On a machine that rolls painted strip into 45 mm pipe indoors, this arm reaches over the moving shell, which is up to 58 mm across with its underside 237 mm above the deck, and holds either a mandrel's hanger or a measuring arm. With heights from the deck and distances back from the upright face that carries them, both are held by M10 screws at heights of 355 and 385 mm, the deck has M12 threads at 85 and 163 mm, an M5 spring post stands on one side at 12 mm, 370 mm high, and a trip cord's M8 eye, or its switch with two M4 screws 20 mm apart, sits at 146 mm, 330 mm high. The shell's middle is 4 or 21 mm in front of the face, a seized mandrel wheel could drag along the line with 2,500 N × 0.2 = 500 N at a height of 260 mm, and 40 arms are needed a year.

Foot, column and arm are one outline, cut from 25 mm S235 plate, so there is no weld to pull the arm out of square. Only the sole and the nose are milled, square to each other, because they set how the mandrel or measuring arm hangs. The part is then zinc plated.

The shell's top lies at most 237 + 58 = 295 mm above the deck. The arm's underside is at 340 mm, which leaves 45 mm. The column is 44 mm wide and stands 102 mm behind the nose, beside the shell.

The 500 N drag acts 227 mm above the fillet at the column's root and bends it with 500 × 227 / (44 × 25² / 6) = 25 MPa. It also acts 4 + 102 + 22 = 128 mm in front of the column's middle and twists it with 500 × 128 / (0.24 × 44 × 25²) = 10 MPa. Together they make √(25² + 3 × 10²) = 30 MPa, which is low for S235. The foot is 27 mm high and runs out on both sides of the column, so both M12 screws go in from above. The M10 threads in the nose are 22 mm deep.

CAD program (OpenSCAD, mm):

```openscad
// Gallows.

$fn = 96;

TOOLING_D = 6.5;  // holes by which plates wider than the vise are screwed down
STAND_T = 25;
PEDESTAL_FOOT_H = 27;
GALLOWS_H = 400;
GALLOWS_BACK = -146;
GALLOWS_HOLES_Z = [355, 385];
GALLOWS_SCREW_X = [-163, -85];
ANCHOR_D = 5;
ANCHOR_EYE = 12;
ANCHOR_Z = 370;
CORD_Z = 330;
TRIP_SCREWS_Z = [-10, 10];
CLEAR_M12 = 13.5;
COARSE = [[4, 0.7], [5, 0.8], [8, 1.25], [10, 1.5]];

// Rotations that point a drill along an axis
ALONG_X = [0, 90, 0];
AGAINST_X = [0, -90, 0];
ALONG_Y = [-90, 0, 0];
ALONG_Z = [0, 0, 0];

eps = 0.01;

a = GALLOWS_SCREW_X[0];
b = GALLOWS_SCREW_X[1];
front = b - 17;
arm_h = 60;
arm_z = GALLOWS_H - arm_h;
foot_r = 6;
arm_r = 20;

function pitch(d) = lookup(d, COARSE);
function core_size(d) = round(10 * (d - pitch(d))) / 10;

module drill(starts, way, d, depth) {
    for (p = starts)
        translate(p) rotate(way) translate([0, 0, -eps])
            cylinder(d = d, h = depth + eps);
}

// A blind thread; its core is drilled three pitches deeper.
module tap_blind(starts, way, d, depth) {
    drill(starts, way, core_size(d), depth + 3 * pitch(d));
    drill(starts, way, d, depth);
}

// Fills an inner corner at the origin, towards +x and +y.
module inner_fillet(r) {
    difference() {
        translate([-eps, -eps]) square(r + eps);
        translate([r, r]) circle(r);
    }
}

module outline() {
    // foot
    translate([a - 14, 0]) square([b - a + 28, PEDESTAL_FOOT_H]);

    // column
    translate([GALLOWS_BACK, 0]) square([front - GALLOWS_BACK, arm_z + eps]);

    // arm, rounded at the top of the back
    hull() {
        translate([GALLOWS_BACK, arm_z]) square([-GALLOWS_BACK, arm_h - arm_r]);
        translate([GALLOWS_BACK + arm_r, arm_z]) square([-GALLOWS_BACK - arm_r, arm_h]);
        translate([GALLOWS_BACK + arm_r, GALLOWS_H - arm_r]) circle(arm_r);
    }

    // inner corners
    translate([front, PEDESTAL_FOOT_H]) inner_fillet(foot_r);
    translate([GALLOWS_BACK, PEDESTAL_FOOT_H]) mirror([1, 0]) inner_fillet(foot_r);
    translate([front, arm_z]) mirror([0, 1]) inner_fillet(arm_r);
}

module gallows() {
    difference() {
        rotate([90, 0, 0]) linear_extrude(STAND_T, center = true) outline();

        drill([for (x = GALLOWS_SCREW_X) [x, 0, 0]], ALONG_Z, CLEAR_M12, PEDESTAL_FOOT_H + eps);
        tap_blind([for (z = GALLOWS_HOLES_Z) [0, 0, z]], AGAINST_X, 10, 22);
        tap_blind([[-ANCHOR_EYE, -STAND_T / 2, ANCHOR_Z]], ALONG_Y, ANCHOR_D, 10);
        tap_blind([[GALLOWS_BACK, 0, CORD_Z]], ALONG_X, 8, 16);  // one gallows carries an eye of the trip cord, the other its switch
        tap_blind([for (z = TRIP_SCREWS_Z) [GALLOWS_BACK, 0, CORD_Z + z]], ALONG_X, 4, 12);
        drill([for (p = [[a + 22, 14], [b - 22, 14], [-45, GALLOWS_H - 30], [b - 35, GALLOWS_H - 30]])
                  [p[0], -STAND_T / 2, p[1]]],
              ALONG_Y, TOOLING_D, STAND_T + eps);
    }
}

gallows();
```
